- Keeps rain and dust out between a robot's control panel and the lid beneath it, IP64.
- Datum: the panel's middle.
- Above: a flat panel, 88 x 122 mm with 2 mm corners, stiff but held only at its corners.
- Below: a flat lid with an opening of 75 x 103 mm. The opening's corners are cut off by 12 mm and then rounded by 3 mm.
- Four screws at (±37, ±54.5) pass through steel shims, 8 mm across and 1 mm thick, which set the gap.
- The panel comes off for repairs and goes back on.
- Sun, rain and air up to 30 °C.
- 100 a year.

The panel is held only at its corners, so the seal must close with little force. Closed-cell EPDM sponge does that, stands up to weather and springs back when the panel is refitted. Solid rubber would bow the panel between its screws.

The sheet is 1.5 mm thick and is squeezed to the 1 mm that the shims set, by a third. The shims take the screws' clamping force, so a heavy hand can't crush the foam.

It uses all the land there is: 6.5 mm wide along the sides and 9.5 mm at the ends. The cut-off corners leave about 6 mm of foam between each screw hole and the opening.

The holes are 8.4 mm, so that the foam drops over the shims without riding up on them. One flat ring, cut from sheet, needs no tool and has no glued joint to leak.

The model, in OpenSCAD:

```openscad
// Panel gasket.

$fn = 96;

CORNERS = [[1, -1], [1, 1], [-1, 1], [-1, -1]];  // front left, rear left, rear right, front right
PANEL_W = 88;
PANEL_L = 122;
PANEL_T = 3;
PANEL_R = 2;
FOAM_T = 1.5;
SHIM_D = 8;
PANEL_SCREWS = [for (c = CORNERS) [c[0] * 37, c[1] * 54.5]];
// the lid's opening under the panel
HATCH_W = 75;
HATCH_L = 103;
HATCH_CORNER = 12;
eps = 0.01;

module hatch_sketch() {
    offset(r = PANEL_T) offset(delta = -PANEL_T)
        hull() {
            square([HATCH_W, HATCH_L - 2 * HATCH_CORNER], center = true);
            square([HATCH_W - 2 * HATCH_CORNER, HATCH_L], center = true);
        }
}

module gasket() {
    difference() {
        linear_extrude(FOAM_T)
            offset(r = PANEL_R)
                square([PANEL_W - 2 * PANEL_R, PANEL_L - 2 * PANEL_R], center = true);
        translate([0, 0, -eps])
            linear_extrude(FOAM_T + 2 * eps) {
                hatch_sketch();
                for (p = PANEL_SCREWS)
                    translate(p) circle(SHIM_D / 2 + 0.2);
            }
    }
}

gasket();
```
